- Small trim weight in the chin of an underwater vehicle. Weights are added or taken off in a tank until it floats level.
- Needed effect: steps of 5° of pitch or less. At this place one degree takes about 4.5 g, weighed in water.
- Datum: midway between two M4 studs that run fore and aft, 28 mm apart, on which the weights are stacked.
- Room across the chin, inside the skin: ±37 mm at 14 mm above the studs, ±35 mm level with them, ±28 mm at 18 mm below, closing at 36 mm below. A compass begins 18 mm above them.
- The stack shares the studs with heavier weights, so length along them is scarce.
- Flooded with fresh or sea water; the studs are stainless steel and the wall behind is plastic.
- 120 a year.

Five degrees allow 22 g in water per plate. The studs have little length to spare, so I spread the weight over the whole chin and keep the plate thin.

The outline follows the skin's curve about 1.5 mm inside it and ends in a straight top edge 14 mm above the studs, clear of the compass. That gives about 2,640 mm². In 1 mm of 316 this is 21 g in air and about 18 g in water, or some 4° of pitch.

Stainless steel is dense, needs no paint, and suits the stainless studs it hangs on. The plate is cut by laser, tumbled so that wet fingers don't meet sharp edges, and passivated. Two 4.5 mm holes slip over the M4 studs. Two points hold it square, so it can't swing round and rub the skin.

The model, in build123d:

```python
"""Fine weight: about four degrees of pitch. The plate's x runs across the chin and its y up; the point midway between the studs is at (0, -62).
In the hull's table and functions x runs forward along the vehicle, y across and z up."""

import math
from bisect import bisect
from build123d import *

WALL = 2.5
HULL = [  # x, bottom, top, half width
    (-30, 0, 0, 0), (-18, -21, 21, 19), (0, -39, 40, 30), (20, -53, 55, 39), (50, -68, 71, 47), (90, -82, 84, 53),
    (130, -93, 91, 56), (200, -106, 96, 60), (300, -113, 96, 62), (400, -116, 93, 62), (480, -118, 87, 60),
    (580, -115, 69, 55), (650, -108, 54, 48), (700, -101, 42, 41), (750, -87, 24, 30), (780, -67, 1, 18), (796, -33, -33, 0)]
FULLNESS = 2.2  # of the sections; 2 is an ellipse
BALLAST_X = 700
BALLAST_TOP = -48
FINE_T = 1
BALLAST_STUDS = [(-14, -62), (14, -62)]
CLEAR = {2.5: 2.9, 3: 3.4, 4: 4.5}


def between(keys, rows, key):
    """The row at key, on a smooth curve through the rows."""
    k = min(max(bisect(keys, key) - 1, 0), len(keys) - 2)

    def slopes(i):
        a, b = max(i - 1, 0), min(i + 1, len(keys) - 1)
        before, after = [[(v - u) / (keys[q] - keys[p]) for u, v in zip(rows[p], rows[q])] for p, q in ((a, a + 1), (b - 1, b))]
        w = (keys[b] - keys[i]) / (keys[b] - keys[a])
        return [u * w + v * (1 - w) for u, v in zip(before, after)]

    h = keys[k + 1] - keys[k]
    t = (key - keys[k]) / h
    return [(1 + 2 * t) * (1 - t) ** 2 * a + t * (1 - t) ** 2 * h * p + t * t * (3 - 2 * t) * b + t * t * (t - 1) * h * q
            for a, b, p, q in zip(rows[k], rows[k + 1], slopes(k), slopes(k + 1))]


def hull_row(x, wall=0):
    """Bottom, top and half width at x, so far inside the skin. The rows are spaced by an angle, which rounds both ends."""
    def sizes(at):
        angle = lambda v: math.acos(max(min(1 - 2 * (v - HULL[0][0]) / (HULL[-1][0] - HULL[0][0]), 1), -1))
        return between([angle(r[0]) for r in HULL], [r[1:] for r in HULL], angle(at))

    if not wall:
        return sizes(x)
    near = [(sizes(x + wall * math.sin(k * math.pi / 24)), wall * math.cos(k * math.pi / 24)) for k in range(-12, 13)]
    return max(s[0] + w for s, w in near), min(s[1] - w for s, w in near), min(s[2] - w for s, w in near)


def hull_y(x, z, wall=0):
    bottom, top, half = hull_row(x, wall)
    return half * max(1 - abs((2 * z - top - bottom) / (top - bottom)) ** FULLNESS, 0) ** (1 / FULLNESS)


def hull_z(x, y, way, wall=0):
    bottom, top, half = hull_row(x, wall)
    return (top + bottom) / 2 + way * (top - bottom) / 2 * max(1 - abs(y / half) ** FULLNESS, 0) ** (1 / FULLNESS)


def lining(points, *corners):
    """A face between arcs through the points, which follow the skin, and straight lines through the corners."""
    points = [(round(u, 1), round(v, 1)) for u, v in points]
    with BuildSketch() as face:
        with BuildLine():
            for k in range(0, len(points) - 2, 2):
                ThreePointArc(*points[k:k + 3])
            Polyline(points[-1], *corners, points[0])
        make_face()
    return face.sketch


thickness = FINE_T

half = hull_y(BALLAST_X, BALLAST_TOP, WALL + 1.5)
with BuildPart() as p:
    with BuildSketch():
        add(lining([(y, hull_z(BALLAST_X, y, -1, WALL + 1.5)) for y in (half * math.sin(k * math.pi / 8) for k in range(-4, 5))]))
        with Locations(*BALLAST_STUDS):
            Circle(CLEAR[4] / 2, mode=Mode.SUBTRACT)
    extrude(amount=thickness)

result = p.part
```
